Link between shoulder and elbow of a 150 kg robot. Datum on the shoulder axis: x along the arm, y forward, z to the robot's left.

- Shoulder reducer: output face at z −150, Ø299, sixteen M16 on Ø256.
- Elbow reducer at x 1,280: face at z −180, Ø215, twelve M16 on Ø176.
- A balancer pulls with up to 36.5 kN on a Ø50 shaft at x −47, y −227; its bearing ends at z −208.
- Leaning back 65°, the arm passes over the balancer, Ø326, pivoted 669 mm behind and 142 mm below the shoulder.
- Shoulder end stops: buffers on the frame, at radius 232, z −112 to −52.
- Elbow end stops: two M10 buffers at z −255, at (1,126, −148) facing back and (1,139, 159) facing forward.
- A 30 mm cable bundle runs along the arm.
- A conduit with the air hoses runs along the outer side, in clamps with M8 studs at (540, 30) and (960, 0).
- Mastering: at zero, with the arm upright, a gauge enters Ø8 holes in the arm and its neighbour, at (232, 0) for the frame, and in front of the elbow axis, 11.25° above the level, for the elbow housing.
- Up to 24 kN m of bending at the shoulder. 1,200 a year.

The arm is held from one side, so it is twisted as well as bent, and a closed box resists both. I cast it in ductile iron on one core, with 12 mm walls. At x 500, just before the windows, the section is 280 × 172 mm; even the full 24 kN m would give only about 35 MPa there, so stiffness sets the size.

Each hub has a 30 mm floor, machined flat, with a 5 mm recess that centres the reducer. The screws go in from the outer side through open recesses, which also carry the core and let the cables in and out. Two windows on the inner side support the core further; they lie near the middle of the depth, where bending stress is low.

The arm bows forward: at x 300 its back is only 62 mm behind the axis line, which leaves room over the balancer. The eye lug, the stop lug and both buffer seats are cast on, so no stop load passes through a bolted bracket.

The model, in FreeCAD:

```python
"""Lower arm."""

import math
import FreeCAD as App
import Part
from FreeCAD import Vector

UP, DOWN = (0, 0, 1), (0, 0, -1)


def facing(point, way):
    return App.Placement(Vector(*point), App.Rotation(Vector(0, 0, 1), Vector(*way)))


def on(way, level, points):
    return [facing((*p, level), way) for p in points]


def polar(radius, angle, centre=(0, 0)):
    return centre[0] + radius * math.cos(math.radians(angle)), centre[1] + radius * math.sin(math.radians(angle))


def ring(d, count, start=0, centre=(0, 0)):
    return [polar(d / 2, start + 360 * k / count, centre) for k in range(count)]


def radial(radius, angle, z, centre=(0, 0)):
    """A place on a round face about a vertical axis, looking outward."""
    return facing((*polar(radius, angle, centre), z), (*polar(1, angle), 0))


def pad(u0, u1, v0, v1, r):
    """The corner circles of a rounded rectangle."""
    return [(u1 - r, v0 + r, r), (u1 - r, v1 - r, r), (u0 + r, v1 - r, r), (u0 + r, v0 + r, r)]


def grown(circles, by):
    return [(u, v, r + by) for u, v, r in circles]


def wraps(circles):
    """For a belt laid anticlockwise round circles: the angles at which it meets and leaves each."""
    leaves = [math.degrees(math.atan2(b[1] - a[1], b[0] - a[0]) - math.acos((a[2] - b[2]) / math.dist(a[:2], b[:2]))) for a, b in zip(circles, circles[1:] + circles[:1])]
    return [(leaves[k - 1], leaves[k - 1] + (leaves[k] - leaves[k - 1]) % 360) for k in range(len(circles))]


def belt(circles, level):
    arcs = [[Vector(*polar(c[2], a, c), level) for a in (a0, (a0 + a1) / 2, a1)] for c, (a0, a1) in zip(circles, wraps(circles))]
    edges = []
    for arc, after in zip(arcs, arcs[1:] + arcs[:1]):
        edges += [Part.Arc(*arc).toShape(), Part.makeLine(arc[2], after[0])]
    return Part.Wire(edges)


LOWER_ARM = 1280
RANGE_3 = (-180, 70)
OVERRUN = 2  # degrees from the end of a range to its damper
STOCK = 3  # on cast faces that are machined
GAUGE_D = 8
GAUGE_DEPTH = 10
PITCH = {8: 1.25, 10: 1.5}
CLEAR = {16: 17.5}
DAMPER_D, DAMPER_H, DAMPER_THREAD, DAMPER_STUD = 60, 20, 10, 10  # changed after a crash
REDUCER_2 = {"length": 130, "bore": 300, "out_circle": 256, "out_count": 16}
REDUCER_3 = {"length": 120, "bore": 216, "out_circle": 176, "out_count": 12, "screws": 16}
CARRIER_PILOT = 5
BALANCER_Y = -194
EYE_PIN = (-47, -227)  # along and ahead of the lower arm
EYE_BEARING = (50, 90, 28)
EYE_FACE = BALANCER_Y - EYE_BEARING[2] / 2
REDUCER_2_Y = -20
DAMPER_2_R, DAMPER_2_Y, STOP_LUG_HALF = 232, -82, 25
STOP_LUG_END = DAMPER_2_Y + DAMPER_D / 2 + 3
ARM_PARTING, ARM_WALL = -255, 12
ARM_ROWS = [(x, rear, front, outer, inner, (6, 4.5), ARM_PARTING) for x, rear, front, inner, outer in (
    (10, -160, 164, -158, -362), (150, -122, 204, -158, -360), (300, -62, 230, -162, -350), (500, -64, 216, -168, -340),
    (800, -102, 186, -176, -336), (1050, -140, 163, -184, -336), (1150, -147, 156, -186, -336), (1270, -143, 143, -186, -336))]
SHOULDER_HUB, ELBOW_HUB = (172, 152, -372), (150, 122, -346)  # radius, radius of the recess, its rim
SHOULDER_FACE, REDUCER_3_Y = REDUCER_2_Y - REDUCER_2["length"], -60
ELBOW_FACE = REDUCER_3_Y - REDUCER_3["length"]
HUB_FLOOR = 30
HUBS = ((0, SHOULDER_HUB, SHOULDER_FACE, REDUCER_2), (LOWER_ARM, ELBOW_HUB, ELBOW_FACE, REDUCER_3))
ARM_WINDOWS, ARM_WINDOW = [(585, 66), (815, 48)], (96, 68)
EYE_LUG_R, EYE_LUG_Z = 46, (-226, -287)
HORN_R, HORN_ANGLE, HORN_D = 245, 53, 44  # the elbow's stop
DAMPERS_3 = []
for end, side in zip(RANGE_3, (-1, 1)):
    x, y = polar(HORN_R, HORN_ANGLE + end + side * OVERRUN, (LOWER_ARM, 0))
    DAMPERS_3.append(facing((x, y - side * (HORN_D / 2 + DAMPER_H), ARM_PARTING), (0, side, 0)))
ARM_INNER_CLAMPS = [(270, 60, -333), (1040, 10, -318)]
ARM_HOSE_PLACES = [facing(p, DOWN) for p in ((540, 30, -343), (960, 0, -340))]
ARM_USER_PLACES = [facing(p, UP) for p in ((770, -35, -169), (540, -10, -163), (470, -10, -162), (500, 140, -162))]  # for the user's brackets
ELBOW_GAUGE_ANGLE = 180 / REDUCER_3["screws"]  # above the level, midway between two case screws of reducer 3
ARM_GAUGES = on(UP, STOP_LUG_END, [(DAMPER_2_R, 0)]) + [radial(ELBOW_HUB[0] - 2, 90 - ELBOW_GAUGE_ANGLE, ELBOW_FACE - 15, (LOWER_ARM, 0))]


def spun(points, at=App.Placement(), radius=0, corners=()):
    """A solid of revolution from (radius, z) points; the corners named by index are rounded."""
    outline = [Vector(r, 0, z) for r, z in points]
    edges, last = [], outline[0]
    for k, p in enumerate(outline[1:] + outline[:1], 1):
        if k in corners:
            a = (outline[k - 1] - p).normalize()
            b = (outline[(k + 1) % len(outline)] - p).normalize()
            half = a.getAngle(b) / 2
            reach = radius / math.tan(half)
            middle = p + (a + b).normalize() * (radius / math.sin(half) - radius)
            edges += [Part.makeLine(last, p + a * reach), Part.Arc(p + a * reach, middle, p + b * reach).toShape()]
            last = p + b * reach
        else:
            edges.append(Part.makeLine(last, p))
            last = p
    solid = Part.Face(Part.Wire(edges)).revolve(Vector(0, 0, 0), Vector(0, 0, 1), 360)
    return solid.transformed(at.toMatrix())


def slab(circles, *levels, first=0, last=0):
    """A body through belts at (level, offset): the offsets give its draft. first, last: radius of the edge at either end."""
    solid = Part.makeLoft([belt(grown(circles, by), level) for level, by in levels], True, True)
    for radius, (level, _) in ((first, levels[0]), (last, levels[-1])):
        if radius:
            solid = solid.makeFillet(radius, [e for e in solid.Edges if abs(e.CenterOfMass.z - level) < 1e-3])
    return solid


def seat(place, d, depth, above=0, lead=0.8):
    r, top = d / 2, above + 0.5
    wall = [(r, -lead), (r + lead + top, top)] if lead else [(r, top)]
    return spun([(0, -depth), (r, -depth), *wall, (0, top)], place)


def through_holes(places, d, depth, sink=None):
    r = d / 2
    points = [(0, -depth - 1), (r, -depth - 1)]
    points += [(r, 0), (sink[0] / 2, 0), (sink[0] / 2, sink[1]), (0, sink[1])] if sink else [(r, 1), (0, 1)]
    return [spun(points, place) for place in places]


def tapped_holes(places, d, depth):
    drill, full = round(d - PITCH[d] + 0.001, 1), depth + 2 * PITCH[d]
    points = [(0, -full - drill / 2 * math.tan(math.radians(20))), (drill / 2, -full), (drill / 2, -depth), (d / 2, -depth), (d / 2, 1), (0, 1)]
    return [spun(points, place) for place in places]


def pin_holes(places, d, depth):
    drill = round(d - 0.2, 1)
    points = [(0, -depth - drill / 2 * math.tan(math.radians(31))), (drill / 2, -depth), (d / 2, -depth), (d / 2, 1), (0, 1)]
    return [spun(points, place) for place in places]


def bosses(places, d, height):
    """Cast pads under holes."""
    return [spun([(0, 0), (d / 2, 0), (d / 2 + height / 6, -height), (0, -height)], place) for place in places]


def spline(points, start, end):
    """A smooth cubic through points at unit steps of its parameter, with the given end derivatives."""
    n = len(points) - 1
    factors, terms = [0], [start]
    for i in range(1, n):
        factors.append(1 / (4 - factors[-1]))
        terms.append(((points[i + 1] - points[i - 1]) * 3 - terms[-1]) * factors[-1])
    slopes = [start] * n + [end]
    for i in range(n - 1, 0, -1):
        slopes[i] = terms[i] - slopes[i + 1] * factors[i]
    after = [p + m * (1 / 3) for p, m in zip(points, slopes)]
    before = [p - m * (1 / 3) for p, m in zip(points, slopes)]
    poles = [points[0], after[0], *(before[i] * 2 - after[i - 1] for i in range(1, n)), before[n], points[n]]
    curve = Part.BSplineCurve()
    curve.buildFromPolesMultsKnots(poles, [4] + [1] * (n - 1) + [4], [float(k) for k in range(n + 1)], False, 3)
    return curve.toShape()


def section(x, y0, y1, z0, z1, n, mid, slope):
    """The outline across x: y0 to y1 wide at height mid, z0 to z1 high, as full as n (above, below), leaning in by slope."""
    y, half, edges = (y0 + y1) / 2, (y1 - y0) / 2, []
    for high, power in zip((z1 - mid, z0 - mid), n):
        lean = min(slope * abs(high), 0.6 * half)
        turns = [k * math.pi / 400 for k in range(401)]
        rise = [abs(math.sin(t)) ** (2 / power) if 0 < k < 400 else 0 for k, t in enumerate(turns)]
        fine = [Vector(x, y + (half - lean * r) * math.copysign(abs(math.cos(t)) ** (2 / power), math.cos(t)), mid + high * r) for t, r in zip(turns, rise)]
        run = [0]
        for a, b in zip(fine, fine[1:]):
            run.append(run[-1] + (b - a).Length)
        points, i = [fine[0]], 0
        for k in range(1, 12):
            s = run[-1] * k / 12
            while run[i + 1] <= s:
                i += 1
            points.append(fine[i] + (fine[i + 1] - fine[i]) * ((s - run[i]) / (run[i + 1] - run[i])))
        points.append(fine[-1])
        ways = [Vector(0, -lean, way * high).normalize() * (run[-1] / 12) for way in (1, -1)]
        edges.append(spline(points, *ways))
    return Part.Wire(edges)


def even(rows, count):
    """Rows at even steps, on curves that pass through the given ones and never overshoot them."""
    flat = [(*r[:5], *r[5], r[6]) for r in rows]
    steps = [math.hypot(b[0] - a[0], max(abs(v - u) for u, v in zip(a[1:5], b[1:5]))) for a, b in zip(flat, flat[1:])]
    rates = [[(v - u) / h for u, v in zip(a, b)] for a, b, h in zip(flat, flat[1:], steps)]
    slopes = [rates[0], *([2 * p * q / (p + q) if p * q > 0 else 0 for p, q in zip(a, b)] for a, b in zip(rates, rates[1:])), rates[-1]]
    out = []
    for i in range(count):
        s, k = i * sum(steps) / (count - 1), 0
        while k < len(steps) - 1 and s > steps[k]:
            s, k = s - steps[k], k + 1
        t, h = s / steps[k], steps[k]
        r = [(1 + 2 * t) * (1 - t) ** 2 * a + t * (1 - t) ** 2 * h * p + t * t * (3 - 2 * t) * b + t * t * (t - 1) * h * q for a, b, p, q in zip(flat[k], flat[k + 1], slopes[k], slopes[k + 1])]
        out.append((*r[:5], (r[5], r[6]), r[7]))
    return out


def inset(rows, wall):
    """Rows that lie a wall's thickness inside the given ones."""
    out = []
    for k, row in enumerate(rows):
        a, b = rows[max(k - 1, 0)], rows[min(k + 1, len(rows) - 1)]
        flares = [(b[i] - a[i]) / (b[0] - a[0]) * (-1) ** i for i in range(1, 5)]
        ahead = wall * math.sin(math.atan(max(0, min(flares))))
        out.append((row[0] + ahead, *(row[i] - (-1) ** i * (wall * math.hypot(1, flare) - ahead * flare) for i, flare in enumerate(flares, 1)), *row[5:]))
    return out


def body(rows, wall=0, draft=2):
    """A smooth solid along x through rows (x, y0, y1, z0, z1, n, mid); with wall, the room inside it."""
    if wall:
        first, *middle, last = inset(rows, wall)
        rows = [(first[0] - 1, *first[1:]), *middle, (last[0] + 1, *last[1:])]
    return Part.makeLoft([section(*r, math.tan(math.radians(draft))) for r in even(rows, 20)], True, False, False, 8)


def hub_place(x):
    return App.Placement(Vector(x, 0, 0), App.Rotation(Vector(0, 0, 1), 180 if x == 0 else 0))


def lower_arm_outside():
    arm = body(ARM_ROWS)
    for x, (r, _, rim), face, reducer in HUBS:
        lip, inner = face + CARRIER_PILOT, reducer["bore"] / 2 - STOCK
        arm = arm.fuse(spun([(0, rim), (r - 3, rim), (r, ARM_PARTING), (r - 3, lip), (inner, lip), (inner - 1, face + STOCK), (inner - 42, face + STOCK), (inner - 46, face - 5), (0, face - 5)], hub_place(x), 7, (1, 3)))
    arm = arm.fuse(slab([(*EYE_PIN, EYE_LUG_R), (-10, -60, 95)], (EYE_LUG_Z[0], -1), (ARM_PARTING, 0), (EYE_LUG_Z[1], -1), first=5, last=5))
    arm = arm.fuse(spun([(0, -230), (32, -230), (31, EYE_FACE + STOCK), (0, EYE_FACE + STOCK)], facing((*EYE_PIN, 0), UP)))
    arm = arm.fuse(slab(pad(-SHOULDER_HUB[0] - 3, -157, -32, 32, 5), (ARM_PARTING - 24, -0.5), (ARM_PARTING, 0), (ARM_PARTING + 24, -0.5)))  # gate pad
    arm = arm.fuse(bosses(ARM_HOSE_PLACES, 24, 10) + bosses(ARM_USER_PLACES, 20, 11))
    for place in DAMPERS_3:
        x = place.Base.x
        y0, y1 = sorted((place.Base.y, place.multVec(Vector(0, 0, -16)).y))
        arm = arm.fuse(slab(pad(x - 33, x + 33, y0, y1, 3), (ARM_PARTING - 31, -0.6), (ARM_PARTING, 0), (ARM_PARTING + 31, -0.6)))
    return arm.fuse(slab(pad(DAMPER_2_R - 33, DAMPER_2_R + 50, -STOP_LUG_HALF, STOP_LUG_HALF, 7), (-190, 2.6), (STOP_LUG_END, -0.8), last=5))


def arm_windows():
    long, wide = ARM_WINDOW
    return [slab([(x + side * (long - wide) / 2, y, wide / 2) for side in (1, -1)], (-215, 1), (-145, -0.8)) for x, y in ARM_WINDOWS]


def lower_arm_room():
    """The hollow, which opens into a recess in each hub on the outer side and through two windows on the inner."""
    rows = [(70, -100, 110, -356, -176), (170, -95, 190, -356, -172), *[r[:5] for r in ARM_ROWS[2:-2]], (1130, -135, 145, -335, -198), (1230, -90, 90, -334, -206)]
    room = body([(*r, *ARM_ROWS[0][5:]) for r in rows], ARM_WALL)
    for x, (_, r, rim), face, _ in HUBS:
        floor = face - HUB_FLOOR - 2
        room = room.fuse(spun([(0, floor), (r - 3, floor), (r, rim), (0, rim)], hub_place(x), 5, (1,)))
    room = room.fuse(arm_windows())
    return room.cut([spun([(0, 0), (13, 0), (16, -14), (0, -14)], facing(p, UP)) for p in ARM_INNER_CLAMPS])


ARM_CUTS = [
    seat(facing((*EYE_PIN, EYE_FACE + STOCK), UP), 72, STOCK, lead=0),
    seat(facing((*EYE_PIN, EYE_FACE), UP), EYE_BEARING[0], 83),
    seat(facing((*EYE_PIN, EYE_LUG_Z[1]), DOWN), 70, 2, 1, 0),
]
for x, _, face, reducer in HUBS:
    ARM_CUTS.append(seat(facing((x, 0, face + CARRIER_PILOT), UP), reducer["bore"] - 1, CARRIER_PILOT))
    ARM_CUTS += through_holes(on(DOWN, face - HUB_FLOOR, ring(reducer["out_circle"], reducer["out_count"], 0, (x, 0))), CLEAR[16], HUB_FLOOR, sink=(27, 4))
    ARM_CUTS += through_holes(on(UP, face - 5, ring(70, 3, 0, (x, 0))), 8, HUB_FLOOR - 3)  # drains
ARM_CUTS += through_holes([facing((x, y, z - 21), DOWN) for x, y, z in ARM_INNER_CLAMPS], 8, 21)
ARM_CUTS += tapped_holes(ARM_HOSE_PLACES, 8, 18)
ARM_CUTS += tapped_holes(DAMPERS_3, DAMPER_THREAD, DAMPER_STUD + 2.5)
ARM_CUTS += tapped_holes(ARM_USER_PLACES, 8, 9)
ARM_CUTS += pin_holes(ARM_GAUGES, GAUGE_D, GAUGE_DEPTH)

arm = lower_arm_outside()
arm = arm.cut(lower_arm_room())
arm = arm.cut(ARM_CUTS)

result = arm.removeSplitter()
Part.show(result)
```
